- Carries torque from a belt pulley to a bevel pinion inside a robot's wrist.
- Datum: inner face of the pinion; distances run toward the pulley.
- Pinion: bore 12 mm with a 4 mm keyway, 0 to 10, then a 1 mm shim.
- Bearings: 12 × 28 × 8 mm, at 11 to 19 and 34 to 42.
- Oil seal for 12 mm: 20 to 27.
- Pulley: aluminium, bore 12 mm with a 4 mm keyway, 42 to 60; held by its own M3 grub screw, removable on site.
- A cover leaves 3 mm of room before the datum.
- All these parts go on from the pulley's end; the pinion must not slip off the other.
- Torque up to 4.1 N m, speed about 5,500 rpm.
- Yearly need: 400.

Pinion, pulley and both bearings have 12 mm bores, so the shaft is nearly plain. An 18 mm head, 2 mm thick, holds the pinion and fits the 3 mm of room. Everything else slides on from the far end.

Up to the outer bearing the shaft is 12.01 mm, tight in pinion and bearings. Beyond it, 11.99 mm lets the pulley slide off.

Two milled keyways, 10 mm long and 2.5 mm deep, take 4 mm keys. At 4.1 N m each key carries 4.1/0.006 = 680 N. Its round ends leave 6 mm of straight flank, which stands 1.5 mm high in the hub, so the pressure there is 680/(6 × 1.5) = 76 MPa. The aluminium pulley bears that, as its alloy yields at about 250 MPa. Shear is 680/(4 × 6) = 28 MPa.

The material follows from the seal and the belt's bending load. The lip runs at π × 0.012 × 5,500/60 = 3.5 m/s, which calls for about 45 HRC. 42CrMo4 reaches that when hardened and tempered right through, without surface hardening; bars bought ready tempered are softer.

On its way in, the seal's lip passes the pulley's keyway, where sharp edges would cut it. They are therefore rounded by 0.2 mm, which leaves the key 1.9 mm of flank in the shaft, more than its 1.5 mm in the hub. A plastic strip fills the keyway flush until the seal is past.

CAD program (CadQuery, mm):

```python
"""Bevel shaft. Z runs toward the pulley; the brief's datum, the pinion's inner face, lies at z = 36."""

import cadquery as cq

LEAD_IN = 0.5

TRUNNION_END = 78
SHAFT_KEYS = [(36, 46), (84, 94)]

MOUTH_ROUND = 0.2  # on the edges of the pulley's keyway, which the oil seal's lip passes

# half section (radius, z), with a cone that leads onto the press seat
BEVEL_SHAFT = [
    (0, 34),
    (9 - LEAD_IN, 34),
    (9, 34 + LEAD_IN),
    (9, 36 - LEAD_IN),
    (9 - LEAD_IN, 36),
    (12.01 / 2, 36),
    (12.01 / 2, TRUNNION_END),
    (11.99 / 2, TRUNNION_END + 1),
    (11.99 / 2, 96 - LEAD_IN),
    (11.99 / 2 - LEAD_IN, 96),
    (0, 96),
]

shaft = (
    cq.Workplane("XZ")
    .polyline(BEVEL_SHAFT)
    .close()
    .revolve(360, (0, 0, 0), (0, 1, 0))
    .rotate((0, 0, 0), (0, 0, 1), 180)  # half a turn takes the seam of the round faces away from the keyways
)

# keyways, 4 wide, with their floors at x = 3.5
for start, end in SHAFT_KEYS:
    keyway = (
        cq.Workplane("XY")
        .box(3, 4, end - start)
        .edges("|X")
        .fillet(1.9)
        .translate((5, 0, (start + end) / 2))
    )
    shaft = shaft.cut(keyway)

# mouth of the pulley's keyway
start, end = SHAFT_KEYS[1]
shaft = shaft.edges(
    cq.selectors.BoxSelector((5, -3, start - 0.1), (7, 3, end + 0.1), boundingbox=True)
).fillet(MOUTH_ROUND)

result = shaft
```
